Two rod eyes on each robot need a lid that keeps bearing grease in and carton dust out. The eye is a cast iron ring, 144 mm in diameter at its middle and tapering to 141.9 mm at its face, with a 100 mm bore and ten M6 threads on a 120 mm circle in that face. Inside, a 70 mm disc that clamps the bearings ends 1.5 mm below that face and turns against the eye, so nothing may touch it. The bearings' outer rings sit in the bore by their own press fit and need no support. The lid comes off whenever the pivot is inspected, and people may lean or step on it. There is free space outside. Make it for 2,000 a year.

Nothing loads this lid except grease and the odd boot, so plain S235 will do. It is turned from a sawn slice, drilled in a jig and blackened.

A spigot 99.8 mm across and 7 mm long drops into the eye's 100 mm bore and centres the lid, so the screws only have to hold it down. The flange is 141 mm across, only 0.45 mm inside the eye's rim all round. A cast edge can be off by more than that, so on some eyes the lid will overhang a little on one side. With its chamfered edge and free space outside that does no harm; a 139 mm flange would leave 1.45 mm and avoid it.

The inside is hollowed to 90 mm, up to 2 mm above the eye's face. With the clamping disc 1.5 mm below that face, 3.5 mm stays free between moving and fixed parts. The flange is 8 mm thick, which leaves a 6 mm floor that won't dent. The ten holes are plain 6.6 mm. Ordinary cap screws are easier to undo than countersunk ones, and there is room for their heads.

The part in build123d (millimetres):

```python
"""Drive cap."""

import math
from typing import NamedTuple
from build123d import *

class Holes(NamedTuple):
    """Like holes that go in under a plane. thread: tapped depth. spot: diameter and height of a spot face or counterbore above the plane."""
    plane: Plane
    places: list
    d: float
    depth: float
    thread: float = 0
    spot: tuple = ()
    sink: float = 0
    fine: float = 0
    reamed: bool = False

    @property
    def pitch(self):
        return self.fine or PITCH[self.d]

    def seats(self, lift=0):
        return [self.plane.location * Pos(x, y, lift) for x, y in self.places]


class Taper(NamedTuple):
    """An ISO 355 taper roller bearing. abut: the bore of what bears on the cup's back, and the outside of what bears on the cone's small end; the cage runs between them."""
    name: str
    bore: float
    od: float
    width: float
    cone: float
    cup: float
    roller: float
    abut: tuple
    grams: tuple


class Pivot(NamedTuple):
    """Two taper bearings, back to back on an overhung pin. Lengths count from the face of the ear that holds the pin. keeper: thickness, screw, radius of its screws."""
    bearing: Taper
    seal: tuple
    keeper: tuple
    root: float
    eye_r: float
    eye_w: float
    cap_t: float
    screw: float
    screws: int
    screw_r: float

    @property
    def collar(self):
        return EYE_GAP + self.seal[2] + SEAL_ROOM

    @property
    def inner_cup(self):
        return self.collar + self.bearing.width

    @property
    def outer_cup(self):
        return self.inner_cup + EYE_SHOULDER

    @property
    def spacer(self):
        return EYE_SHOULDER + 2 * (self.bearing.width - self.bearing.cone)

    @property
    def clamp_at(self):
        return self.outer_cup + self.bearing.width

    @property
    def reach(self):
        return EYE_GAP + self.eye_w


def polar(r, angle, about=(0, 0)):
    return about[0] + r * math.cos(math.radians(angle)), about[1] + r * math.sin(math.radians(angle))


def ring(r, count, start=0):
    return [polar(r, start + 360 * k / count) for k in range(count)]


LEAD = 0.8
PITCH = {4: 0.7, 5: 0.8, 6: 1, 8: 1.25, 10: 1.5, 12: 1.75, 16: 2, 20: 2.5}
CLEAR = {4: 4.5, 5: 5.5, 6: 6.6, 8: 9, 10: 11, 12: 13.5, 16: 17.5, 20: 22}
SINK = 2.24  # ISO 10642 head, in diameters
B32008 = Taper("32008", 40, 68, 19, 19, 14.5, 6.6, (60, 46), (89, 181))
B30211 = Taper("30211", 55, 100, 22.75, 21, 18, 10.6, (90, 64), (231, 469))
EYE_GAP, SEAL_ROOM = 4, 2
EYE_SHOULDER = 12  # between the cups' backs: the load centres lie 42 mm apart in a light eye and 54 mm in a heavy one
EYE_SPIGOT, EYE_CAP_FLOOR = 7, 2
LIGHT = Pivot(B32008, (50, 68, 8), (7, 6, 12), 30, 49, 68, 6, 5, 4, 40.5)
HEAVY = Pivot(B30211, (70, 100, 10), (9, 8, 17), 36, 72, 80, 8, 6, 10, 60)


def spun(points):
    """A solid of revolution about z from (radius, z) corners."""
    return Solid.revolve(Face(Wire.make_polygon([(r, 0, z) for r, z in points])), 360, Axis.Z)


def turned(start, outside, inside=(), leads=()):
    """The half section of a turned piece: (diameter, up to z) steps outside and inside, with a lead-in on each open edge. leads: other chamfers, by (diameter, z)."""
    def chain(steps):
        return [(d / 2, z) for (d, to), since in zip(steps, [start] + [z for _, z in steps]) for z in (since, to)]
    corners = chain(outside) + chain(inside or [(0, outside[-1][1])])[::-1]
    points = []
    for before, (r, z), after in zip(corners[-1:] + corners[:-1], corners, corners[1:] + corners[:1]):
        a, b = (Vector(p[0] - r, p[1] - z) for p in (before, after))
        lead = dict(leads).get((2 * r, z), min(LEAD, 0.3 * a.length, 0.3 * b.length))
        points += [Vector(r, z) + v.normalized() * lead for v in (a, b)] if r and lead and b.cross(a).Z > 0 else [Vector(r, z)]
    return Face(Wire.make_polygon([(p.X, 0, p.Y) for p in points]))


def drilled(*sets):
    """What drills and taps take out."""
    cuts = []
    for holes in sets:
        r = holes.d / 2
        core = round(holes.d - holes.pitch + 0.01, 1) / 2 if holes.thread else r
        mouth = [(0, holes.spot[1]), (holes.spot[0] / 2, holes.spot[1]), (holes.spot[0] / 2, 0)] if holes.spot else [(0, 0)]
        mouth += [(holes.sink / 2, 0), (r, r - holes.sink / 2)] if holes.sink else [(r, 0)]
        if holes.thread >= holes.depth:
            end = [(r, -holes.depth), (0, -holes.depth)]
        else:
            end = [(r, -holes.thread), (core, -holes.thread)] * bool(holes.thread) + [(core, -holes.depth), (0, -holes.depth - 0.6 * core)]
        cuts += [spun(mouth + end).moved(seat) for seat in holes.seats()]
    return cuts


def revolved(section, *holes):
    with BuildPart() as piece:
        revolve(section, Axis.Z)
        if holes:
            add(drilled(*holes), mode=Mode.SUBTRACT)
    return piece.part


def cap_section(bearing, spigot, d, thickness, floor, seal=()):
    """A cap whose spigot enters a bearing's seat. It lies on z = 0, is recessed up to floor, and may hold a seal."""
    bore = [(seal[0] + 4, thickness - seal[2]), (seal[1], thickness)] if seal else [(0, thickness)]
    return turned(-spigot, [(bearing.od - 0.2, 0), (d, thickness)], [(bearing.abut[0], floor), *bore])


def cap_holes(count, r, screw, thickness, sunk=True):
    return Holes(Plane.XY.offset(thickness), ring(r, count, 180 / count), CLEAR[screw], thickness + 0.5, sink=round(SINK * screw, 2) * sunk)


def eye_cap(pivot, thickness, floor=EYE_CAP_FLOOR, seal=()):
    section = cap_section(pivot.bearing, EYE_SPIGOT, 2 * pivot.eye_r - 3, thickness, floor, seal)
    return section, cap_holes(pivot.screws, pivot.screw_r, pivot.screw, thickness, pivot is LIGHT or bool(seal))


DRIVE_CAP = eye_cap(HEAVY, HEAVY.cap_t)

result = revolved(*DRIVE_CAP)
```
